A 230 V double-insulated milling motor needs a cover over its fan, just behind the neck by which machines clamp it. x runs rearward from the neck's front face, and angles run about the axis. Sizes are in mm.

- The mount grips x = 0 to 24. Behind it there is 80 x 80 of room.
- A 46 diameter steel tube passes through the cover. Its three legs, at 30, 150 and 270 degrees, are 6.8 wide, reach radius 36.4 and have front faces at x = 40.
- The 67 diameter housing begins at x = 49. Its pilots for 3.5 mm screws lie behind the legs' holes, at radius 33. The cover also keeps an air guide's lip, 63.7 in diameter, in the housing's mouth.
- Fan blades of 54 diameter turn at x = 46.5 to 51.5 and blow outward. No finger may reach them.
- An oval lock button, 8.5 along x and 17 across, moves radially at x = 35, 230 degrees. Its top goes from radius 36.5 to 33.3 under the thumb.
- The cover must insulate and resist flame.
- Volume: 20,000 a year.

The cover keeps fingers off the fan, lets the air out and guides no load except the screws' clamping. I mould it in flame-retardant PA6-GF30, which insulates, and draw it along the spindle's axis. The front wall is 2.5 mm thick and the side about 2.9 mm.

Three lobes of 5 mm radius wrap the flange's legs. In each, a 7.2 mm recess sinks the screw's head, which presses 2 mm of plastic against the leg's front face.

Five vents lie round the blades. They are 4.2 mm wide, too narrow for a finger, and together about 86 mm long, which gives 86 x 4.2 = 360 mm2. They run out at the rear edge, so the core forms them. Only the button's hole needs a side slide.

Outside the shell the lobes grow toward the rear, as the front half of the mould needs. Carried on inside, ahead of the legs, that draft would catch on the core by about 0.13 mm. This inner part of each lobe therefore narrows toward the rear, from 5.1 mm radius at x = 26.5 to 4.9 mm at x = 40.

The button's hole clears the button by about 0.5 mm. Round it I cut a flat at radius 32.5. On the round shell, at 33.4, the pressed button would end level with the surface and the thumb could not push it home.

The part in FreeCAD (millimetres):

```python
"""Front cover."""

import math

import FreeCAD as App
import Part
from FreeCAD import Vector

DRAFT, WALL = 0.6, 2.5
COLLAR_L = 24
TUBE_D = 46
ARM_X = 40
LEG_W = 6.8
LOCK_X = 35
LOCK_ANGLE = 230
BUTTON_W = 8.5
BUTTON_L = 17
FACET = 32.6
BODY_R = 33.5
FACE_R = 28.5
CONE_END = 30.5
JOINT = 49
LOBES = (30, 150, 270)
SCREW_R = 33
LOBE_R = 5
RECESS_D, RECESS_END, SCREW_HOLE = 7.2, 38, 3.8
VENT_W, VENTS = 4.2, ((185, 23), (124, 14), (56, 14), (355, 23), (310, 12))  # angle, width
SCOOP_X, SCOOP_W, SCOOP_DEEP = 32.5, 22.6, 1.9
BORE_R = 31
FAN_R = 27

X, Y, Z = Vector(1, 0, 0), Vector(0, 1, 0), Vector(0, 0, 1)


def polygon(*points):
    """The flat face with these corners."""
    corners = [Vector(*p) for p in points]
    return Part.Face(Part.makePolygon(corners + corners[:1]))


def turned(*points):
    """The solid of revolution about X with this outline of (x, radius)."""
    return polygon(*[(x, r, 0) for x, r in points]).revolve(Vector(), X, 360)


def radial(shape, angle):
    """The shape, drawn on the +Z side, swung about the spindle to this angle from +Y."""
    return shape.rotated(Vector(), X, angle - 90)


def at_lobes(shape):
    return Part.makeCompound([radial(shape, angle) for angle in LOBES])


def widening(length):
    """What the draft adds to each side over this length."""
    return length * math.tan(math.radians(DRAFT))


def cover_room():
    return turned((COLLAR_L + WALL, 0), (COLLAR_L + WALL, FACE_R - 1.3), (CONE_END + 0.5, 30.4), (JOINT, 30.6), (JOINT, 0))


def slot(x, r):
    """Outline of a leg pocket at x, with end radius r."""
    low, high = SCREW_R - 6, SCREW_R
    return Part.Wire([
        Part.LineSegment(Vector(x, -r, low), Vector(x, -r, high)).toShape(),
        Part.Arc(Vector(x, -r, high), Vector(x, 0, high + r), Vector(x, r, high)).toShape(),
        Part.LineSegment(Vector(x, r, high), Vector(x, r, low)).toShape(),
        Part.Arc(Vector(x, r, low), Vector(x, 0, low - r), Vector(x, -r, low)).toShape(),
    ])


def leg_pockets():
    r = (LEG_W + 0.5) / 2
    return at_lobes(Part.makeLoft([slot(ARM_X, r), slot(JOINT, r + widening(JOINT - ARM_X))], True, True))


def scoops():
    """The room over the sloping flats that lead to the side vents."""
    wide = SCOOP_W / 2
    narrow = wide - (JOINT - SCOOP_X) / math.tan(math.radians(85))
    outline = polygon(
        (SCOOP_X, -2 * BODY_R, -narrow), (JOINT, -2 * BODY_R, -wide),
        (JOINT, -2 * BODY_R, wide), (SCOOP_X, -2 * BODY_R, narrow),
    ).extrude(Y * (4 * BODY_R))
    wedge = polygon(
        (SCOOP_X, BODY_R + 0.1, -SCOOP_W), (JOINT, BODY_R - SCOOP_DEEP, -SCOOP_W), (JOINT, BODY_R + 1.5, -SCOOP_W)
    ).extrude(Z * (2 * SCOOP_W))
    room = wedge.common(outline)
    return Part.makeCompound([room, room.mirror(Vector(), Y)])


def vents():
    reach = BODY_R + 0.2
    room = []
    for angle, width in VENTS:
        wide = width / 2
        narrow = wide - VENT_W / math.tan(math.radians(87))
        base = FAN_R - 1
        vent = polygon(
            (JOINT - VENT_W, -narrow, base), (JOINT, -wide, base), (JOINT, wide, base), (JOINT - VENT_W, narrow, base)
        ).extrude(Z * (reach - base))
        room.append(radial(vent, angle))
    return Part.makeCompound(room)


def button_recess():
    outlines = []
    for height, gap in (FACE_R - 2, 0.2), (BODY_R + 0.5, 0.7):
        centre = Vector(LOCK_X, 0, height)
        ellipse = Part.Ellipse(centre + Y * (BUTTON_L / 2 + gap), centre + X * (BUTTON_W / 2 + gap), centre)
        outlines.append(Part.Wire([ellipse.toShape()]))
    return radial(Part.makeLoft(outlines, True), LOCK_ANGLE)


length, crest = JOINT - COLLAR_L, SCREW_R + LOBE_R
lobes = at_lobes(Part.makeCone(LOBE_R - widening(length), LOBE_R, length, Vector(COLLAR_L, 0, SCREW_R), X))
lobes = lobes.common(
    turned((COLLAR_L, 0), (COLLAR_L, FACE_R + 2), (LOCK_X + 1, crest + 0.1), (JOINT, crest + 0.1), (JOINT, 0))
)
# Inside the shell the lobes narrow toward the rear, so that the core can leave; the two parts meet within the shell's wall
front = COLLAR_L + WALL
inside = turned((front, 0), (front, FACE_R), (CONE_END, BORE_R), (JOINT + 1, BORE_R), (JOINT + 1, 0))
inner_lobes = at_lobes(Part.makeCone(LOBE_R + 0.1, LOBE_R - 0.1, ARM_X - front, Vector(front, 0, SCREW_R), X))
inner_lobes = inner_lobes.common(inside)
lobes = lobes.cut(inside)

cover = turned(
    (COLLAR_L, TUBE_D / 2 + 0.2), (COLLAR_L, FACE_R), (CONE_END, BODY_R - 0.2), (JOINT, BODY_R), (JOINT, TUBE_D / 2 + 0.2)
)
cover = cover.cut(cover_room())
cover = cover.cut(scoops())
thumb_flat = polygon(
    (COLLAR_L, -10, FACET - widening(length)), (JOINT, -10, FACET), (JOINT, -10, FACET + 2), (COLLAR_L, -10, FACET + 2)
).extrude(Y * 20)
cover = cover.cut(radial(thumb_flat, LOCK_ANGLE))
cover = cover.fuse(lobes).fuse(inner_lobes).removeSplitter()
cover = cover.cut(button_recess())
cover = cover.cut(vents())
cover = cover.cut(leg_pockets())
screw = Vector(RECESS_END, 0, SCREW_R)
cover = cover.cut(at_lobes(Part.makeCone(RECESS_D / 2, RECESS_D / 2 + widening(length), length, screw, -X)))
cover = cover.cut(at_lobes(Part.makeCylinder(SCREW_HOLE / 2, ARM_X - RECESS_END, screw, X)))

result = cover.removeSplitter()
Part.show(result)
```
